We need the sliding piece of a robot's waist stop, 1,500 a year. It rides on a level steel rod, 27.95 mm in diameter, between two iron cheeks 352 mm apart. All heights are from the rod's axis. The floor of its way lies 25 mm below; the nearest walls stand 26 mm behind and 50 mm in front.

A finger on the turning part, 32 mm wide, sweeps across the rod with its lower edge at +24 mm and pushes the piece along. It reaches from 7 mm in front of the rod's axis to 31 mm behind. At 180° of turn the finger is centred between the cheeks, and nothing may have landed yet. The piece carries a crush tube on each side, 33.7 mm outside and 29.7 inside, which must stand out 119 mm and then fold against a cheek. The first fold takes 70 kN. Oil mist and dust get in.

The piece pushes 70 kN through a small horn, so I mill it from C45 flat bar and blacken it.

The horn is 24 mm wide and 42 mm deep, and rises to +40 mm. Between the radii at its root and its top, the finger has 13 mm of flat height to push on. The finger covers 28 mm of that depth. With a lever of 10.5 mm to the root, 70,000 × 10.5 / (28 × 24² / 6) is about 270 MPa, and friction on the rod adds about a seventh, which makes about 310 MPa. That can pass C45's yield, so the horn must be looked at after a crash. A 4 mm radius eases the root and ends at +24 mm, level with the finger's lower edge. A 6.5 mm radius eases it more, but runs up to +26.5 mm, and the finger's lower edge lands on it up to 0.5 mm before the flat. The shoulder beside the horn stops at +20 mm, 4 mm under the finger.

The body is 46 mm long. From mid-position that leaves 176 − 119 − 23 = 34 mm of travel. Half the finger and half the horn need 28 mm, so the waist passes 180° with 6 mm to spare.

A 28 mm bore slides on the rod. A socket in each end, 33.6 mm wide and 4 mm deep, grips a tube by 0.1 mm. The underside clears the floor by 0.5 mm.

CAD program (FreeCAD, mm):

```python
"""Stop dog. The turret's finger pushes its horn along the rod, so that the waist passes 180 degrees both ways before it stops.
Here the rod's axis is z, with the origin at the middle of the piece, and up is +y."""

import FreeCAD as App
import Part
from FreeCAD import Vector


def both_sides(half):
    """An outline from the half of it that lies on one side of the u axis."""
    return half + [(u, -v, r) for u, v, r in half[::-1]]


def seat(mouth, way, d, depth, lead, clear=12):
    """A machined round bore; it opens at the mouth towards way, and the cut starts clear above it."""
    r = d / 2
    points = [(0, -depth), (r, -depth), (r, -lead), (r + lead, 0), (r + lead, clear), (0, clear), (0, -depth)]
    face = Part.Face(Part.makePolygon([Vector(u, 0, w) for u, w in points]))
    cutter = face.revolve(Vector(0, 0, 0), Vector(0, 0, 1), 360)
    return cutter.transformed(App.Placement(mouth, App.Rotation(Vector(0, 0, 1), way)).toMatrix())


LEAD = 0.5
WAIST_STOP = dict(z=131, floor=106, rod=28, dog=(42, 46, 151), horn=(24, 171, 4), socket=(33.6, 4))

s = WAIST_STOP
(thick, long, shoe), (horn, top, blend) = s["dog"], s["horn"]

DOG_CUTS = [seat(Vector(0, 0, side * long / 2), Vector(0, 0, side), *s["socket"], LEAD) for side in (1, -1)]

# The radius at the horn's root ends level with the finger's lower edge, so that the finger lands on the flat
half = [(s["floor"] + 0.5 - s["z"], long / 2, 3), (shoe - s["z"], long / 2, 2), (shoe - s["z"], horn / 2, blend), (top - s["z"], horn / 2, 3)]
points = [Vector(-thick / 2, y, z) for y, z, r in both_sides(half)]
dog = Part.Face(Part.makePolygon(points + points[:1])).extrude(Vector(thick, 0, 0))

for y, z, radius in half:
    edges = [e for e in dog.Edges
             if abs(e.CenterOfMass.x) < 0.001
             and abs(e.CenterOfMass.y - y) < 0.001
             and abs(abs(e.CenterOfMass.z) - z) < 0.001]
    dog = dog.makeFillet(radius, edges)

dog = dog.cut(Part.makeCylinder(s["rod"] / 2, long + 2, Vector(0, 0, -long / 2 - 1)))
for cutter in DOG_CUTS:
    dog = dog.cut(cutter)

result = dog.removeSplitter()
Part.show(result)
```
